This part closes the back of a toy astronaut's trunk, legs and boots. 100,000 are needed a year. Positions are from the centreline, the toy's middle plane and the soles.

- Meets the front shell on the middle plane: half width 42.1 at height 13, 45.9 at 34 and 48.8 at 62, with boots centred 26.3 out.
- Carries a 2 mm thick helmet above a level seam at 64.7 and locates it from inside.
- Four 2.3 mm screws enter from behind at (±26.3, 7.5), onto bosses that end at the middle plane, and at (±41.3, 56), onto a plate whose back is at 0.6.
- Left flank, tilted 9 degrees: half of a 7.8 x 5.8 slider opening at (45.6, 35.2), half of the opening for a USB-C socket 12.3 lower, and half of a 1.8 peephole for the charging lamp 9.5 higher.
- The circuit board's back is 2.8 behind the middle plane. Thumb pushes of 70 N arrive through it at (±11, 34.8). Its tongue, 10.9 wide, carries the USB-C socket and ends 1.35 inside the flank's outer face.
- A battery cell's back face is at 11.2, centred at height 53.6, and needs 1 mm to swell.
- The toy, with its mass centre about 70 up, should stand on a 10 degree slope. Depth limit: 25.

The shell has to close the body, back the board and cover the cell, all from one direction. Moulded ABS with 2 mm walls does this. Everything is drawn to the back, and the flank openings are half-notches in the rim, so no slide is needed.

A collar 4 mm high rises inside the helmet and locates it. Short tongues, 1.4 mm deep, key into the front half. The screws sit in 5 mm wells with 2 mm floors.

Behind each button a T-shaped rib ends 0.1 mm from the board. Its 15.4 x 1.1 mm bar alone takes 70 N at about 4 MPa. Three more ribs end 1 mm behind the cell, which leaves the swelling room and keeps the cell in place.

The trunk is 18 mm deep. The sole's flat runs 16.2 mm back, against about 13 mm of shift for a mass centre 70 mm up on the slope. The 0.6 degree draft of the sole lets the toy rock slightly.

The model, in CadQuery:

```python
"""Rear shell."""

import math
import cadquery as cq

HEIGHT = 130
FLANK = [(42.1, 13, 27.6, 13.3), (43.4, 20, 29.2, 21), (45.9, 34, 32.2, 35.5), (47.7, 48, 34.2, 49), (48.8, 62, 35.3, 62.5),
         (48.8, 76, 35.3, 75.5), (47.9, 90, 34.5, 88.5), (45.9, 102, 32.9, 99), (42.4, 111.3, 30.5, 106), (36.8, 118.8, 27, 111.3),
         (29.5, 124.1, 22.5, 114.8), (17.8, 128.3, 14.5, 117.4), (0, HEIGHT, 0, 118.5)]
ARCH = [(10.3, 13, 24.8, 13.3), (9.4, 15.8, 21.5, 19.5), (7.6, 17.8, 15.5, 24.2), (4.3, 19.4, 7.8, 26.3), (0, 20.1, 0, 26.8)]
REAR_SEAM = 64.7  # level across the back
DEPTH = 18
PAST = 0.6  # each half is widest this far past the parting, which gives its rim draft
WALL, LINER, RIB, PLAY, DRAFT = 2, 1.6, 1.1, 0.1, 1
SHOULDER_R = 1.8
COLLAR = 4  # height of the shells' collar inside the helmet
LIP_H, LIP_W = 1.5, 0.95  # half-lap between front and rear
LEG_X = 26.3
BOOT = [(0, 11.5, 15.2), (0.6, 13.8, 17.8), (2, 16, 20.4), (4.6, 17.2, 21.7), (7.5, 16.7, 20.2), (11, 15, 15.9)]
ANKLE = [(9.8, 14.7, 15.4), (11.6, 15.8, 16.4), (13.4, 16.6, 17), (14.5, 16.4, 16.7), (15, 15.6, 15.8), (15.2, 14.4, 14.4)]
BOOT_ROOM = [(2, 11.8, 15.6), (3, 13.9, 18.2), (4.9, 15.1, 19.6), (7.5, 14.5, 17.7), (10.5, 13.3, 14.3), (13, 13.2, 12.9), (16, 12.6, 12)]
HEEL = (-1.2, 2.8)  # what the rear half adds to the depth at the sole and at the ankle
HEEL_FLAT = 2.8  # the sole's flat runs further back, so that the toy stands on a slope of 10 degrees
SOLE_DRAFT = 0.6
BELLY_Z = 34.8
BUTTON_X = 11
STOP_X = 6.6
FLANK_X, FLANK_Z, FLANK_TILT = 45.6, 35.2, 9
SIDE_FLAT = (-17.5, 12)
BEZEL = (11.8, 9)
BEZEL_H = 1.3
NUB_D = 5.4
SLIDER_TRAVEL = 2
SLIDER_SEAT = -2.3
LOST_MOTION = 0.4  # of the cap on the lever: it brings the lever to its detents just as the slot's ends stop the finger
LAMP_V, LAMP_HOLE_D = 9.5, 1.8  # the charging lamp's peephole
USB_V = -12.3
USB_EDGE = -1.35
USB_W = 8.94
USB_H = 3.26
CHANNEL_BACK = -1.4
GUIDE_T = 2
CLEAR_D = 2.6
WELL_D = 5
WELL_FLOOR = 2
HIP_SCREWS = [(-41.3, 56), (41.3, 56)]
BOOT_SCREWS = [(-LEG_X, 7.5), (LEG_X, 7.5)]
BOARD_Y, BOARD_T = USB_H / 2, 1.2  # its front face puts the socket on the parting
CELL_H = 25
CELL_T = 6
CELL_PLAY = 0.7
PAD_T = 1
TRAY_LOW = 39
TRAY_T = 1.4
SWELL = 1
BACK_WALL = DEPTH - WALL
GUIDE_BACK, BOARD_BACK = CHANNEL_BACK + GUIDE_T, BOARD_Y + BOARD_T
TRAY_FLOOR = BOARD_BACK + TRAY_T
CELL_Z, CELL_BACK = TRAY_LOW + TRAY_T + CELL_PLAY + CELL_H / 2, TRAY_FLOOR + PAD_T + CELL_T
BUTTONS = [(-BUTTON_X, BELLY_Z), (BUTTON_X, BELLY_Z)]


def lean(length, angle=DRAFT):
    return abs(length) * math.tan(math.radians(angle))


def group(shapes):
    """Several solids on one workplane."""
    return cq.Workplane().newObject(shapes)


def outline(y, inset=0.0, share=0.0):
    """The closed outline through mirrored rows, moved in by inset, then by a share of the way left to the flat."""
    edges = []
    for k, rows in enumerate((FLANK, ARCH)):
        whole = [*rows, *((-x, z, -fx, fz) for x, z, fx, fz in rows[-2::-1])][::-1 if k else 1]
        points = []
        for x, z, fx, fz in whole:
            way = cq.Vector(fx - x, 0, fz - z)
            points.append(cq.Vector(x, y, z) + way.normalized() * (inset + (way.Length - inset) * share))
        run = [0.0]
        for a, b in zip(whole, whole[1:]):
            run.append(run[-1] + math.dist(a[:2], b[:2]))
        edges.append(cq.Edge.makeSpline(points, parameters=run))
    ends = [cq.Edge.makeLine(a.endPoint(), b.startPoint()) for a, b in zip(edges, edges[1:] + edges[:1])]
    return cq.Wire.assembleEdges([edge for pair in zip(edges, ends) for edge in pair])


def skin(inset=0.0):
    """Trunk and legs, or a surface that lies inset under them: a flat face, with a quarter ellipse from it to the outline."""
    turns = [math.radians(a) for a in (0, 14, 29, 43, 58, 72, 86)]
    rise = (DEPTH - inset + PAST) / math.sin(turns[-1])
    sections = [outline(-PAST + rise * math.sin(t), inset, 1 - math.cos(t)) for t in turns]
    return cq.Workplane(obj=cq.Solid.makeLoft(sections))


def band(inset, y0, y1):
    """The outline at an inset, drawn straight from y0 to y1."""
    return cq.Workplane(obj=cq.Solid.extrudeLinear(outline(y0, inset), [], cq.Vector(0, y1 - y0, 0)))


def below_seam(rise=0.0):
    """All that lies under the helmet's seam, raised by rise."""
    top = REAR_SEAM + rise
    return cq.Workplane("YZ").polyline([(-3, -40), (57, -40), (57, top - lean(60)), (-3, top)]).close().extrude(90, both=True)


def evenly(rows, count=13):
    """Rows at even steps along a curve through the given ones: a loft through uneven sections bulges."""
    curve = cq.Edge.makeSpline([cq.Vector(*row) for row in rows])
    return [curve.positionAt(k / (count - 1)).toTuple() for k in range(count)]


def boot_loft(x, rows, inset=0.0):
    """Ellipses through the rows; they lean up from the parting, which gives the sole its draft."""
    tilt = lean(1, SOLE_DRAFT)
    sections = []
    for z, half_w, half_d in evenly(rows):
        heel = HEEL[0] + (HEEL[1] - HEEL[0]) * math.sin(min(z / ANKLE[0][0] if False else z / ANKLE[2][0], 1) * math.pi / 2) ** 4
        heel += HEEL_FLAT * max(1 - z / 3, 0) ** 2
        sections.append(cq.Wire.makeEllipse(half_d + heel - inset, half_w - inset, cq.Vector(x, -PAST, z),
                                            cq.Vector(0, -tilt, 1), cq.Vector(0, -1, -tilt)))
    return cq.Solid.makeLoft(sections)


def post(at, d, y0, y1, draft=0.0):
    """A round post along y, d across at y1 and thicker by its draft toward y0."""
    place = cq.Location(cq.Plane((at[0], y0, at[1]), (0, 0, -1), (0, y1 - y0, 0)))
    if draft:
        return cq.Solid.makeCone(d / 2 + lean(y1 - y0, draft), d / 2, abs(y1 - y0)).moved(place)
    return cq.Solid.makeCylinder(d / 2, abs(y1 - y0)).moved(place)


def rib(at, w, h, y0, y1, draft=0.5):
    """A block along y, w by h at y1 and thicker by its draft toward y0."""
    more = 2 * lean(y1 - y0, draft)
    return (cq.Workplane("XZ", origin=(at[0], y0, at[1])).rect(w + more, h + more)
            .workplane(offset=y0 - y1).rect(w, h).loft(ruled=True).val())


ON_FLANK = cq.Location((FLANK_X, 0, FLANK_Z), (0, 1, 0), FLANK_TILT)  # x is u, z is v


def flank_plane(u):
    """A workplane along the flank at u: its x is v."""
    return cq.Workplane(cq.Plane(ON_FLANK * cq.Location(cq.Plane((u, 0, 0), (0, 0, 1), (1, 0, 0)))))


def flank_prism(points, reach, slope):
    """An outline in u and v, drawn from the parting into the shell; it leans along u by slope."""
    wire = cq.Wire.makePolygon([cq.Vector(u, -1, v) for u, v in points], close=True)
    prism = cq.Solid.extrudeLinear(wire, [], cq.Vector(slope * lean(reach), reach, 0))
    return cq.Workplane(obj=prism.moved(ON_FLANK))


def flank_openings():
    """The slider's and the socket's oblong holes and the lamp's peephole, half in each shell."""
    return (flank_plane(-3)
            .slot2D(NUB_D + SLIDER_TRAVEL + LOST_MOTION, NUB_D + 0.4)
            .moveTo(USB_V, 0).slot2D(USB_W + 0.45, USB_H + 0.45)
            .moveTo(LAMP_V, 0).circle(LAMP_HOLE_D / 2)
            .extrude(8))


def trunk(share):
    """The shell as a full body: its outside (share 0), the middle of its walls (0.5) or its room (1)."""
    body = skin(share * WALL).intersect(below_seam(-share * WALL))
    if share == 0:  # rounds the outer edge along the helmet's seam
        body = body.faces(">Z").edges("not <Y").fillet(SHOULDER_R)
    collar_top = COLLAR if share == 0 else 3 * COLLAR
    body = body.union(skin(WALL + PLAY + share * LINER).intersect(below_seam(collar_top)))
    for x in (-LEG_X, LEG_X):
        if share == 0:
            boots = [boot_loft(x, BOOT), boot_loft(x, ANKLE)]
        else:
            rows = [(z - (1 - share) * WALL * max(1 - (z - WALL) / 4, 0), w, d) for z, w, d in BOOT_ROOM]
            boots = [boot_loft(x, rows, (share - 1) * WALL)]
        body = body.union(group(boots))
    return body


def half_lap(zones):
    """The tongue of the rear half, within zones (x0, x1, z0, z1)."""
    ring = band(LIP_W + PLAY, PLAY - LIP_H, 0.3).cut(band(WALL - 0.03, -3, 3))
    boxes = [cq.Workplane().box(x1 - x0, 8, z1 - z0).translate(((x0 + x1) / 2, 0, (z0 + z1) / 2)) for x0, x1, z0, z1 in zones]
    return [piece for box in boxes for piece in ring.intersect(box).solids().vals()]


TRUNK_LAP = [(-50, -39, 19, 58), (39, 50, 50, 58), (-6, 6, 17, 24)]


def within(form, shapes):
    """Bosses and ribs, cut off in the middle of the wall that they stand on."""
    return [piece for shape in shapes for piece in cq.Workplane(obj=shape).intersect(form).solids().vals()]


def screw_wells(places, y0):
    """The rear halves' sunk screw seats: their tubes, their bores from outside, and the screws' holes."""
    tubes = [post(at, WELL_D + 2.8, 24, y0, 0.5) for at in places]
    bores = [post(at, WELL_D, 24, y0 + WELL_FLOOR, 0.5) for at in places]
    return tubes, bores, [post(at, CLEAR_D, y0 - 1, y0 + 3) for at in places]


def side_webs(places, width, y0, y1):
    """Webs that tie bosses to the side wall."""
    return [rib((x + math.copysign(5.5, x), z), 5, width, y0, y1) for x, z in places]


def flank_details(shell):
    """The flat on the left flank, with the slider's bezel and seat, and the openings for slider and socket."""
    v0, v1 = SIDE_FLAT
    reach = BEZEL[0] / 2 + 1
    bezel = (flank_plane(-1.4).slot2D(*BEZEL).extrude(3.5, taper=12)
             .cut(flank_prism([(BEZEL_H, -reach), (4, -reach), (4, reach), (BEZEL_H, reach)], reach + 1, -1)))
    seat = [(SLIDER_SEAT, -6.5), (-1, -6.5), (-1, 7), (SLIDER_SEAT, 7)]
    return (shell
            .cut(flank_prism([(0, v0 + 1.5), (0, v1 - 1.5), (1, v1 + 1), (1, v0 - 1)], 9, -1))
            .union(bezel)
            .union(flank_prism(seat, reach, -1).intersect(skin(WALL / 2)))
            .cut(flank_openings()))


def rear_wells():
    return [a + b for a, b in zip(screw_wells(HIP_SCREWS, GUIDE_BACK), screw_wells(BOOT_SCREWS, 0))]


def make_rear_shell():
    middle = trunk(0.5)
    tubes, bores, holes = rear_wells()
    shell = flank_details(trunk(0).cut(trunk(1)))
    shell = shell.cut(cq.Workplane().box(400, 200, 400).translate((0, -100, 0)))
    shell = shell.union(group(half_lap(TRUNK_LAP)))
    shell = shell.union(group(within(middle, tubes + side_webs(HIP_SCREWS, 3, 20, GUIDE_BACK))))
    shell = shell.union(group([rib((x, CELL_Z - 1), RIB, CELL_H - 8, BACK_WALL + 0.5, CELL_BACK + SWELL)
                               for x in (-BUTTON_X, 0, BUTTON_X)]))  # these shut the cell's tray
    for x, z in BUTTONS:  # a T between each switch's pins backs the board where the cap's legs land
        shell = shell.union(group([rib(at, w, h, BACK_WALL + 0.5, BOARD_BACK + PLAY)
                                   for at, w, h in (((x, z), 2 * (STOP_X + RIB), RIB), ((x, z - 3), RIB, 6))]))
    return shell.cut(group(bores + holes)).cut(board_relief())


def board_relief():
    """Room in the wall for the tongue of the board that carries the socket."""
    v0, v1 = USB_V - 5.9, USB_V + 5.8
    return flank_prism([(-4, v0), (USB_EDGE + 0.25, v0), (USB_EDGE + 0.25, v1), (-4, v1)], BOARD_BACK + 1.3, 0)


result = make_rear_shell()
```
